Two gearmotors drive the wheels of a sewer crawler through mitre gears. This part holds both motors on the floor of the sealed hull. Datum: the floor, the hull's centreline and the cross axle's line.
- Motors: axes 11.5 mm each side of centre and 23 mm up, faces 20 mm ahead of the cross axle. Each has a 22 mm body, a 12 mm pilot and three M2.5 threads on a 17 mm circle.
- Mitre gears, 21.4 mm across, turn on the motor axes and the cross axle. Their teeth meet 20 mm each side of centre and 8.5 mm behind the cross axle.
- A plate with the pinions' bearings mounts 13.5 mm behind the cross axle.
- Two 2 mm power leads run along the floor, 20.5 mm each side of centre. They must not need unplugging.
- Room: 50 mm wide, 38 mm high.
- Torque: 3 N m peak per motor, adding up in a turn.
- After a refit the gears must mesh as before.
- 20 a year.

The gears need two motor seats that stay true to each other and to the floor, so the mount is one piece of 6061-T6, milled from a block on three sides. A 3 mm wall carries both pilots and motor screws. It is 49.8 mm wide, and its lower corners are cut away to 6 mm above the floor, so the whole unit lowers over the power leads.

The foot is 32 mm wide and 11.5 mm high, which leaves 0.8 mm under the mitre gears. Two M4 screws on the centreline hold it down. The mount also carries the pinions' bearings, so it takes the tooth forces: 3 N m at 8.5 mm radius is 353 N a side. In a turn one side lifts and the other presses, each 20 mm from the centreline. That is 14.1 N m, and over the 16 mm half-width 882 N on the two screws together. Driving straight, one way of travel lifts both sides: 706 N, 28.5 mm behind the mount's front edge, or 20.1 N m. The screws stand 13.25 and 20.75 mm behind that edge, and the rear one takes the most, 690 N. Both cases are well within two M4 screws. Two 4 mm dowel holes in line with the screws bring the mount back to the same mesh. The foot's rear face has two M3 threads and two 3 mm dowel holes for the bearing plate.

The part in build123d (millimetres):

```python
"""Motor mount. Two dowels fix it on the body's floor; a shim behind each mitre gear then sets the mesh.

x runs to the left from the hull's centreline, y to the rear from the cross axle, and z up from 22 mm under the floor.
"""

from math import cos, radians, sin
from build123d import *

PITCH = {2: 0.4, 2.5: 0.45, 3: 0.5, 4: 0.7, 5: 0.8, 6: 1, 8: 1, 10: 1.5, 12: 1.5, 22: 1.5}
CLEAR = {2: 2.4, 2.5: 2.9, 3: 3.4, 4: 4.5, 5: 5.5}
lead_in = 0.4
axle_z = 45
hold_half = 25
floor_z = 22
mitre_back = 13
shim_t = 0.5
pinion_bearing_y = mitre_back + shim_t
motor_x = 11.5
motor_face_y = -20
motor_pilot, motor_circle, motor_wall = 12, 17, 3
mount_top, mount_foot, foot_half, mount_y = 57, 11.5, 16, -3
mount_screws_at, mount_dowels_at = ([(0, mount_y + s * y) for s in (-1, 1)] for y in (3.75, 9.5))
mount_dowel_d = 4
notch_z = 28
plate_screws_at, plate_dowels_at = ([(s * x, 28) for s in (-1, 1)] for x in (5.5, 12.5))
X, Y, Z = Vector(1, 0, 0), Vector(0, 1, 0), Vector(0, 0, 1)
SIDES = (1, -1)  # left, right
FOOT = (Align.CENTER, Align.CENTER, Align.MIN)


def polar(r, angle):
    return r * cos(radians(angle)), r * sin(radians(angle))


def circle_of(d, count, start=0):
    return [polar(d / 2, start + 360 * k / count) for k in range(count)]


def outline(*corners):
    """A polygon; a third number rounds that corner."""
    with BuildSketch() as sketch:
        Polygon(*[c[:2] for c in corners], align=None)
        for u, v, r in [c for c in corners if len(c) == 3]:
            fillet(sketch.vertices().sort_by_distance((u, v, 0))[0], r)
    return sketch.sketch


def oblong(us, vs, r=0):
    (u0, u1), (v0, v1) = sorted(us), sorted(vs)
    return outline(*[(*c, r) if r else c for c in ((u0, v0), (u1, v0), (u1, v1), (u0, v1))])


def span(half, centre=0):
    return centre - half, centre + half


def station(axis, at):
    """The sketch plane square to an axis: (y, z) for X, (x, z) for Y, (x, y) for Z."""
    return Plane.YZ.offset(at) if axis == X else Plane.XZ.offset(-at) if axis == Y else Plane.XY.offset(at)


def pad(sketch, axis, a, b, mode=Mode.ADD):
    extrude(station(axis, min(a, b)) * sketch, amount=abs(b - a), dir=axis, mode=mode)


def mouths(points, axis, at, way):
    """A plane for each hole that starts at this station and runs along the axis (way 1) or against it (way -1)."""
    return [Plane(station(axis, at).from_local_coords(p), z_dir=axis * way) for p in points]


def drill(planes, d, depth, sink=0):
    """Holes; sink is the diameter of a 90 degree countersink or lead-in."""
    with Locations(*planes):
        Cylinder(d / 2, depth, align=FOOT, mode=Mode.SUBTRACT)
        if sink:
            Cone(sink / 2, d / 2, (sink - d) / 2, align=FOOT, mode=Mode.SUBTRACT)


def bore(planes, d, depth):
    drill(planes, d, depth, d + 2 * lead_in)


def tap(planes, d, depth):
    """Blind threads, drilled three pitches deeper."""
    drill(planes, d, depth)
    drill(planes, d - PITCH[d], depth + 3 * PITCH[d])


def over_leads(low, top):
    """The outline of the motors' wall: 0.1 mm clear of the hull on each side, with an open notch over each power lead."""
    side = [(foot_half, low), (foot_half, notch_z, 3.2), (hold_half - 0.1, notch_z), (hold_half - 0.1, top)]
    return outline(*side, *[(-x, *rest) for x, *rest in side[::-1]])


wall = motor_face_y + motor_wall
with BuildPart() as mount:
    pad(oblong(span(foot_half), (wall, pinion_bearing_y)), Z, floor_z, floor_z + mount_foot)
    pad(over_leads(floor_z, mount_top), Y, motor_face_y, wall)
    drill(mouths(mount_screws_at, Z, floor_z, 1), CLEAR[4], mount_foot)
    drill(mouths(mount_dowels_at, Z, floor_z, 1), mount_dowel_d, mount_foot)
    tap(mouths(plate_screws_at, Y, pinion_bearing_y, -1), 3, 6.5)
    drill(mouths(plate_dowels_at, Y, pinion_bearing_y, -1), 3, 5)
    for s in SIDES:
        bore(mouths([(s * motor_x, axle_z)], Y, motor_face_y, 1), motor_pilot, motor_wall)
        drill(mouths([(s * motor_x + u, axle_z + v) for u, v in circle_of(motor_circle, 3, 270)], Y, motor_face_y, 1), CLEAR[2.5], motor_wall)

result = mount.part
```
